On the deck of a test rig an air regulator and its pipework, 3 kg in all, need a single slim support among valves and tubes.

Heights are from the deck's top. The deck is 12 mm aluminium with a 16.5 mm hole. The regulator's flat foot is 344 up and has an M10 thread, 14 deep, on the hole's axis. Its T handle is 481 up, and someone setting it may push sideways with 100 N. The deck can be reached from both sides with a spanner. The air is indoor air, with a little oil mist. We need one a year.

Three kilograms are nothing; the hand on the T handle sets the size. I use one turned bar of 42CrMo4, 16 mm across, zinc plated.

The lower end has an M16 thread 56 mm long. It reaches 34 mm below the deck's top, for a nut under the deck, and 22 mm above it, for a second nut, so the deck is clamped between them. The thread ends in a groove 13 mm across. There the push gives 100 N x 461 mm = 46 N m, or 213 MPa.

At the top the bar steps down to an M10 thread 12 mm long, and the regulator's foot sits on the shoulder. The groove there is 7.8 mm across. Even if the shoulder gave no help, it would see about 290 MPa. Mild steel S235 would bend there, and the alloy steel doesn't.

The part in CadQuery (millimetres):

```python
"""Riser. z = 0 is its lower end, so the deck's top lies at z = 34. DECK_TOP and PIPE_Z are heights above the floor."""

import cadquery as cq

COARSE = {4: 0.7, 5: 0.8, 6: 1, 8: 1.25, 10: 1.5, 12: 1.75, 16: 2}
EDGE = 0.5  # lead-in on turned edges

DECK_TOP = 1436
DECK_T = 12
DECK_BOLT_L = DECK_T + 22
PIPE_Z = 1824
REGULATOR_FOOT = 44
RISER_L = PIPE_Z - REGULATOR_FOOT - DECK_TOP
SHOULDER = DECK_BOLT_L + RISER_L


def ring(outer, inner, z0, z1):
    return cq.Workplane("XY", origin=(0, 0, z0)).circle(outer / 2).circle(inner / 2).extrude(z1 - z0)


def relief(d, z, width):
    """The groove in which each thread ends at its shoulder."""
    return ring(d, round(d - 1.5 * COARSE[d], 1), z, z + width)


result = (
    cq.Workplane("XY")
    .circle(16 / 2)
    .extrude(SHOULDER)
    .faces("<Z")
    .edges()
    .chamfer(round(0.7 * COARSE[16], 1))
    .faces(">Z")
    .edges()
    .chamfer(EDGE)
    .union(
        cq.Workplane("XY", origin=(0, 0, SHOULDER))
        .circle(10 / 2)
        .extrude(12)
        .faces(">Z")
        .edges()
        .chamfer(round(0.7 * COARSE[10], 1))
    )
    .cut(relief(16, DECK_BOLT_L + 22 - 4, 4))
    .cut(relief(10, SHOULDER, 3))
)
```
